This part closes a counterbalance cartridge, encloses its setting spring and carries the adjuster. All positions are from the valve body's end face.

- Body cavity: 27 mm bore, 7 deep, with a shoulder; then M25 x 1 to 18.5 deep. Must seal in the 27 mm bore.
- Sleeve: screws in with an M21 x 0.75 spigot 6 long, its shoulder 20.5 deep.
- Spring: 19.5 mm outside; a 19.6 mm flange moves beside it.
- Travelling nut: hexagon 17 across flats, 7.9 long. Its outer end moves between 22.8 and 27.5 out, and it must not turn.
- Adjuster: 9.96 mm stem with its own seal; its 14 mm thrust washer bears outward at 28 out. A locknut clamps at 34 out.
- 345 bar inside; oil lifts the cartridge with 20 kN.
- Fitted and removed with a spanner; indoors.
- 3,000 a year.

It needs a spanner hexagon outside and a pressure chamber inside, so it is turned from 27 mm hexagon bar. 42CrMo4 suits the thin walls. The thinnest under pressure lies just beyond the sleeve's spigot, between the 21 mm bore and the 23.8 mm thread root. At 345 bar it sees 34.5 × (23.8² + 21²) / (23.8² - 21²) = 280 MPa.

The shoulder ring between 25 and 26.9 mm has 77 mm². Tightened to 75 Nm it carries an estimated 22 kN, more than the oil's 20.

A 17.2 mm hexagon is broached inside to keep the nut from turning. It has a cone to lead the broach in and a 1.3 mm groove at its end for chips. The 6 mm end wall takes the adjuster's thrust and gives the locknut something to clamp. One groove at the mouth holds an O-ring with a back-up ring on its outer side. Zinc plating protects the exposed outside.

CAD program (FreeCAD, mm):

```python
"""Housing."""

import math

import FreeCAD as App
import Part
from FreeCAD import Vector

MOUTH_D, SHOULDER = 27, 7  # 75 Nm presses the shoulder with 22 kN, 285 MPa; the oil lifts the cartridge with 20 kN at most
THREAD_D = 25
LEAD = 1 / math.tan(math.radians(30))  # length of a seal's lead-in cone for each mm of radius
CAVITY_FIT = 0.1
CHAMFER = 0.3
BREAK = 0.15
GLAND_DEPTH = 1.2
BACKED_W = 3.15
HEX_AF, HEX_CORNERS, NECK_L, HEX_L = 27, 30.8, 4, 16.5
CAP_D, CAP_CHAMFER, HOUSING_TOP = 24.6, 1.2, 34
HOUSING_END, HOUSING_THREAD_END, RELIEF_D, RELIEF_W, MOUTH_GLAND = -20.5, -16.5, 23.5, 2, -5
JOINT_D, JOINT_PITCH, JOINT_DEPTH = 21, 0.75, 8  # the sleeve screws in: 30 Nm clamps it with 10 kN against 6 kN of pilot thrust
END_WALL, STEM_D = 6, 10
GUIDE_AF, GUIDE_D, GUIDE_START, GUIDE_RELIEF = 17.2, 17.5, 19.6, 1.3  # hexagon for the travelling nut
CHAMBER_D, CHAMBER_TOP = JOINT_D - JOINT_PITCH, HOUSING_TOP - END_WALL


def turned(outline):
    """Turned shape, from the (diameter, z) corners of its half section."""
    points = [Vector(d / 2, 0, z) for d, z in outline]
    half = Part.Face(Part.makePolygon(points + points[:1]))
    return half.revolve(Vector(0, 0, 0), Vector(0, 0, 1), 360)


def groove(d1, d2, z, width):
    return turned([(d1, z), (d2, z), (d2, z + width), (d1, z + width)])


def gland(bore, z, width=BACKED_W):
    """O-ring groove in a piece that seals in this bore."""
    return groove(bore - 2 * GLAND_DEPTH, bore, z, width)


def hexagon(af, z1, z2):
    """Hexagonal prism with this width across flats and a corner on +x."""
    r = af / 2 / math.cos(math.radians(30))
    points = [Vector(r * math.cos(math.radians(a)), r * math.sin(math.radians(a)), z1) for a in range(0, 360, 60)]
    return Part.Face(Part.makePolygon(points + points[:1])).extrude(Vector(0, 0, z2 - z1))


NECK_D = MOUTH_D - CAVITY_FIT
HEX_TOP, HEX_BEVEL = NECK_L + HEX_L, (HEX_CORNERS - NECK_D) / 2 / LEAD
HOUSING_NOSE = [(RELIEF_D - 2 * BREAK, HOUSING_END), (RELIEF_D, HOUSING_END + BREAK), (RELIEF_D, HOUSING_THREAD_END),
                (THREAD_D, HOUSING_THREAD_END + (THREAD_D - RELIEF_D) / 2),
                (THREAD_D, -SHOULDER), (NECK_D, -SHOULDER), (NECK_D, NECK_L), (HEX_CORNERS, NECK_L + HEX_BEVEL)]
HOUSING_CAP = [(CAP_D - 2 * CAP_CHAMFER, HOUSING_TOP), (CAP_D, HOUSING_TOP - CAP_CHAMFER), (CAP_D, HEX_TOP),
               (NECK_D, HEX_TOP), (HEX_CORNERS, HEX_TOP - HEX_BEVEL)]
HOUSING_BORE = [(JOINT_D + 2 * BREAK, HOUSING_END), (CHAMBER_D, HOUSING_END + BREAK + JOINT_PITCH / 2), (CHAMBER_D, GUIDE_START),
                (GUIDE_D, GUIDE_START + (CHAMBER_D - GUIDE_D) / 2 / LEAD)]
STEM_MOUTH_D = STEM_D + 2 * CHAMFER

housing = hexagon(HEX_AF, HOUSING_END, HOUSING_TOP)
end_wall = [(GUIDE_D, CHAMBER_TOP), (STEM_MOUTH_D, CHAMBER_TOP), (STEM_D, CHAMBER_TOP + CHAMFER * LEAD), (STEM_D, HOUSING_TOP)]
housing = housing.common(turned(HOUSING_BORE + end_wall + HOUSING_CAP + HOUSING_NOSE[::-1]))
for ring in [gland(MOUTH_D, MOUTH_GLAND), groove(RELIEF_D, THREAD_D, -SHOULDER - RELIEF_W, RELIEF_W),
             groove(CHAMBER_D, JOINT_D, HOUSING_END, JOINT_DEPTH),
             groove(GUIDE_D, CHAMBER_D, CHAMBER_TOP - GUIDE_RELIEF, GUIDE_RELIEF)]:
    housing = housing.cut(ring)
housing = housing.cut(hexagon(GUIDE_AF, GUIDE_START, CHAMBER_TOP))

result = housing.removeSplitter()
Part.show(result)
```
